Two sealed batteries and a controller board ride on the back of a hoist's side plate, close under the ceiling. This part carries them. Measure from the middle of the plate's outer face, with height zero at the batteries' underside.

- Batteries: each 79 wide, 56 deep, 99 high, 1.15 kg. They stand side by side, with 3 mm foam strips behind, over and between them to take up their tolerances. The terminals are on top, towards the plate.
- The plate is 194 mm wide and has M4 threads at ±90 mm, 12 and 36 mm up.
- The board, 130 × 88 mm, stands behind the batteries, centred on them, on M3 standoffs at 120 × 76 mm.
- The trolley can run into its end stops, and nothing may shift.
- For service everything comes off in one piece with the lower cover removed: back a little, then down. The upper cover stays on, and reaches down behind the tray to 58 mm above the batteries' underside.
- Room: 200 mm wide, from 10 mm below the batteries to 10 mm above.
- 500 a year.

Some 2.5 kg has to be held on every side and hung on four screws. A folded tray in 1.5 mm DC01 does that from one laser-cut blank, zinc plated.

The back wall is the centre of the blank. Two side wings fold forward past the batteries and end in ears that lie on the plate, with the four screw holes. A shelf 37.5 mm deep folds in below, and a 15.5 mm lip above keeps the batteries from jumping; it ends well short of their terminals. Shelf and lip are 24 mm narrower than the back wall, so the corners stay open and nothing collides in the press brake.

The inside is 160.6 mm wide. It leaves 2 mm behind and above the batteries, less than the foam's thickness, so the foam is squeezed and holds them.

The back wall also carries the board, on standoffs pressed into four reamed 4.2 mm holes. Two windows of 48 × 50 mm lie between them.

The part in CadQuery (millimetres):

```python
"""Battery tray. The back wall's inner face lies at y = 0, the shelf's top at z = 0."""

import cadquery as cq

PLATE_W = 194
BATTERY, BATTERY_Z = (79, 56, 99), 38
FOAM_GAP = 2
TRAY_T, TRAY_SCREWS = 1.5, [(x, z) for x in (-90, 90) for z in (50, 74)]  # x and height; like BATTERY_Z, the heights count from 38 below the batteries, so the screws sit 12 and 36 above the shelf, clear of the upper cover
BOARD_HOLES = (120, 76)
CLEAR = {3: 3.4, 4: 4.5, 5: 5.5, 6: 6.6, 8: 9, 10: 11}

bend, half, deep, high = 1.5 * TRAY_T, BATTERY[0] + FOAM_GAP / 2 + 0.3, BATTERY[1] + FOAM_GAP, BATTERY[2]
inner, outer = bend - TRAY_T / 2, bend + TRAY_T / 2  # the two faces of a bend
ear, wing = PLATE_W / 2 - half - 2 * TRAY_T, deep - 3 * TRAY_T

# back wall, wings and ears
wall = (
    cq.Workplane("XY", origin=(0, 0, 6))
    .moveTo(-PLATE_W / 2, -deep)
    .hLine(ear)
    .tangentArcPoint((outer, outer))
    .vLine(wing)
    .tangentArcPoint((inner, inner))
    .hLineTo(0)
    .vLine(TRAY_T)
    .hLineTo(TRAY_T - half)
    .tangentArcPoint((-outer, -outer))
    .vLine(-wing)
    .tangentArcPoint((-inner, -inner))
    .hLineTo(-PLATE_W / 2)
    .close()
    .extrude(high - 12)
    .mirror("YZ", union=True)
)

# shelf, back and top lip
rise = high + FOAM_GAP - 2 * TRAY_T
shelf = (
    cq.Workplane("YZ")
    .moveTo(-36 - TRAY_T, -TRAY_T)
    .hLine(36)
    .tangentArcPoint((outer, outer))
    .vLine(rise)
    .tangentArcPoint((-outer, outer))
    .hLine(-14)
    .vLine(-TRAY_T)
    .hLine(14)
    .tangentArcPoint((inner, -inner))
    .vLine(-rise)
    .tangentArcPoint((-inner, -inner))
    .hLine(-36)
    .close()
    .extrude(half - 12, both=True)
)

screw_holes = (
    cq.Workplane("XZ")
    .pushPoints([(x, z - BATTERY_Z) for x, z in TRAY_SCREWS])
    .circle(CLEAR[4] / 2)
    .extrude(deep + 5, both=True)
)
board_holes = (
    cq.Workplane("XZ")
    .center(0, high / 2)
    .rarray(*BOARD_HOLES, 2, 2)
    .circle(4.2 / 2)
    .extrude(deep + 5, both=True)
)
windows = (
    cq.Workplane("XZ")
    .pushPoints([(-38, high / 2), (38, high / 2)])
    .rect(48, 50)
    .extrude(-TRAY_T)
    .edges("|Y")
    .fillet(8)
)

result = wall.union(shelf).cut(screw_holes).cut(board_holes).cut(windows)
```
